Each moving table of a screwdriving machine runs on a bed, 400 a year. The datum is the rail's centre line, its seat and the bed's front end; the gap for it is 602 long. A 20 mm rail with M5 screws at 60 pitch runs from 15 to 589 back. A 57 mm motor hangs below, 37 right and 560 back (pilot 38.1, M4 on a 47.14 square). Its idler is 56 back, clamped by M4 screws 37 back. The belt's outer side runs 49 right. A bracket over the pulley takes M4 screws 30 and 44 right, 583 back. The home sensor, 37 right, takes M3 screws at 85.5 and 104.5 back and an 8.5 hole for its lead at 117.

M5 pads 6 below the seat carry it: 45 left and 57 right at 35 back, 45 left and 37 right at 480. End plates take M4 screws 54 each side, at 9 and 595. Decks lie 7 above the seat, starting 75 out, with M3 screws 86 out at 30, 300 and 570 back. The carriage, a plate 8 thick, passes 30 above with 200 N on it. A cover hangs 81 out, down to 39.5; fingers must not get from there to the belt.

The same section is wanted over the whole 600 mm: floor, walls, deck ledges and a finger guard. At 400 beds that is 240 m a year, enough for a die, so I extrude it in 6063-T6. The rail's seat, a 3 x 2 shoulder to push the rail against, and all holes are cut in one set-up, so they agree with each other. The die must leave a strip 23 wide and 2.5 high on the floor, from which seat and shoulder are cut.

The floor is 6 thick, which fills the height between pads and rail and takes the M5 and M4 threads. Walls 2.5 thick rise to 29, 1 mm under the carriage. Over the 445 between pads, 200 N bends it 0.07 mm (second moment about 79,000 mm⁴), where the flat floor alone would give over 2 mm.

Outside, a 3 mm ledge reaches 90 out and carries the decks. At the top a 2 mm lip runs out to 74.5, under the cover, and narrows the way to the belt to 11, which a finger can still enter. The decks still lift out past it.

So the bed does not yet keep fingers from the belt: the belt runs only 25 behind the lip, and ISO 13857 asks 100 behind a slot of 11. The lip can't close the way itself, as the carriage passes 1 above it and the decks lift out close beside it.

Before the bed is made, the way must come down to 8 or less, for which 20 is enough. I ask the cover's designer for lips 4 lower, down to 35.5, and the carriage's designer for grooves in the top of the plate, where they can run: 4 deep and 9 wide, from 73.5 to 82.5 out on each side. That leaves a way of 7.3, with 0.7 for the scatter of die and cover, and the bed stays as it is.

CAD program (build123d, mm):

```python
"""Y bed: x = 0 is the rail's centre line, z = 0 its seat; the bed's front end is at y = 70, and y runs to the back."""

from build123d import *

UP = (0, 0, 1)
DOWN = (0, 0, -1)
CUT = Mode.SUBTRACT
BOTH = (-1, 1)
PITCH = {3: 0.5, 4: 0.7, 5: 0.8, 6: 1, 8: 1.25, 10: 1.5, 16: 1.5}  # ISO metric; M16 is the fine thread of ISO 6432
CLEARANCE = {3: 3.4, 4: 4.5, 5: 5.5, 6: 6.6, 8: 9, 10: 11}
PROFILE_R = 0.5


def seats(way, points):
    """Places for screws and their holes: each one's z axis points out of the work, along way."""
    return [Location(Plane(point, z_dir=way)) for point in points]


def sunk(places, depth):
    return [place * Pos(0, 0, -depth) for place in places]


def on(frames, places):
    return [frame * place for frame in frames for place in places]


def row(count, pitch):
    return [(k - (count - 1) / 2) * pitch for k in range(count)]


def four(across, along, z):
    return [(i * across / 2, j * along / 2, z) for j in BOTH for i in BOTH]


TOP_Z = 159
SKIN = 1.2
WELL_Y = (70, 670)  # the opening that the Y modules and the decks fill
TUBE_Y = (105, 550)
FLOOR = 6
MOTOR_FLANGE = 5
MOTOR_PILOT = 38.1
MOTOR_SCREWS = seats(DOWN, four(47.14, 47.14, -MOTOR_FLANGE))
BRACKET_Z = (26, 34)
BRACKET_SCREWS = seats(UP, [(x, 23, BRACKET_Z[1] - 4) for x in row(2, 14)])
ANGLE_WALL = 4
ANGLE_SCREWS = seats(UP, [(x, -19, ANGLE_WALL) for x in row(2, 16)])
SENSOR_SCREWS, SENSOR_LEAD = seats(UP, [(0, y, 4) for y in row(2, 19)]), Pos(0, 22, 0)
BUSH_D = 8.5
RAIL_20 = (20, 17.5, 5, 9)
RAIL_PITCH = 60
SHOULDER = (3, 2)  # the rail is pushed against it


def rail_screws(rail, length):
    return seats(UP, [(0, y, rail[3]) for y in row(int((length - 10) // RAIL_PITCH) + 1, RAIL_PITCH)])


FLOOR_Z = 152
BED_X, BED_WALL, BED_TOP, LEDGE_X, LEDGE = 66, 2.5, 29, 90, 3
GUARD_X, GUARD = 74.5, 2  # a lip under the cover narrows the way to the belt, but does not yet keep fingers out
BED_BOLTS = [seats(UP, [(x, y, 0) for x in xs]) for y, xs in zip(TUBE_Y, ((-45, 57), (-45, 37)))]
DECK_SCREWS = seats(UP, [(s * 86, y, TOP_Z + SKIN - FLOOR_Z) for s in BOTH for y in (100, 370, 640)])
Y_RAIL, Y_RAIL_LENGTH = Pos(0, 372, 0), 574
Y_MOTOR, Y_SPAN, Y_HOME = Pos(37, 630, 0), 504, Pos(37, 165, 0)
END_PLATE = 10
Y_ENDS = [Pos(0, 74, 0), Pos(0, WELL_Y[1], 0) * Rot(0, 0, 180)]
Y_END_SCREWS = seats(DOWN, [(x, END_PLATE / 2, -FLOOR) for x in row(2, 108)])


def at_y(y):
    """A sketch in x and z that is extruded toward the front."""
    return Plane.XZ.offset(-y)


def prism(plane, corners, depth, mode=Mode.ADD):
    """Extrudes a polygon; a corner's third number is its radius."""
    with BuildSketch(plane) as outline:
        Polygon(*[corner[:2] for corner in corners], align=None)
        for u, v, radius in (corner for corner in corners if len(corner) > 2):
            fillet(outline.vertices().sort_by_distance((u, v, 0))[0], radius)
    extrude(outline.sketch, depth, dir=plane.z_dir, mode=mode)


def block(xs, ys, zs, mode=Mode.ADD):
    with Locations((sum(xs) / 2, sum(ys) / 2, sum(zs) / 2)):
        Box(abs(xs[1] - xs[0]), abs(ys[1] - ys[0]), abs(zs[1] - zs[0]), mode=mode)


def across(size):
    return -size / 2, size / 2


def mirrored(half):
    """A symmetric outline from its right half."""
    return half + [(-u, *rest) for u, *rest in reversed(half)]


def drill(places, d, depth):
    with Locations(*places):
        Cylinder(d / 2, depth, align=(Align.CENTER, Align.CENTER, Align.MAX), mode=CUT)


def clear(places, m, depth):
    drill(places, CLEARANCE[m], depth)


def tap(places, m, depth, blind=False):
    drill(places, m, depth)
    if blind:
        drill(places, round(m - PITCH[m] + 0.01, 1), depth + 2 * PITCH[m])


def drive_holes(motor, span, home):
    """What the bed needs for its motor, pulley bracket, idler and home sensor."""
    drill([motor], MOTOR_PILOT + 0.1, FLOOR)
    tap(sunk(on([motor * Pos(0, 0, -FLOOR)], MOTOR_SCREWS), MOTOR_FLANGE), 4, FLOOR)
    tap(sunk(on([motor], BRACKET_SCREWS), BRACKET_SCREWS[0].position.Z), 4, FLOOR)
    tap(sunk(on([motor * Pos(0, -span, 0)], ANGLE_SCREWS), ANGLE_WALL), 4, FLOOR)
    tap(sunk(on([home], SENSOR_SCREWS), 4), 3, FLOOR)
    drill([home * SENSOR_LEAD], BUSH_D, FLOOR)


LEDGE_Z = TOP_Z - FLOOR_Z
BED_SECTION = mirrored([(BED_X, -FLOOR), (BED_X, LEDGE_Z - LEDGE), (LEDGE_X, LEDGE_Z - LEDGE), (LEDGE_X, LEDGE_Z), (BED_X, LEDGE_Z),
                        (BED_X, BED_TOP - GUARD), (GUARD_X, BED_TOP - GUARD), (GUARD_X, BED_TOP), (BED_X - BED_WALL, BED_TOP), (BED_X - BED_WALL, 0)])

with BuildPart() as bed:
    prism(at_y(WELL_Y[1]), [(*corner, PROFILE_R) for corner in BED_SECTION], WELL_Y[1] - WELL_Y[0])
    block((-RAIL_20[0] / 2 - SHOULDER[0], -RAIL_20[0] / 2), [Y_RAIL.position.Y + end for end in across(Y_RAIL_LENGTH)], (0, SHOULDER[1]))
    tap(sunk(on([Y_RAIL], rail_screws(RAIL_20, Y_RAIL_LENGTH)), RAIL_20[3]), 5, FLOOR)
    drive_holes(Y_MOTOR, Y_SPAN, Y_HOME)
    clear(sum(BED_BOLTS, []), 5, FLOOR)
    clear(on(Y_ENDS, Y_END_SCREWS), 4, FLOOR)
    tap(sunk(DECK_SCREWS, SKIN), 3, LEDGE)

result = bed.part
```
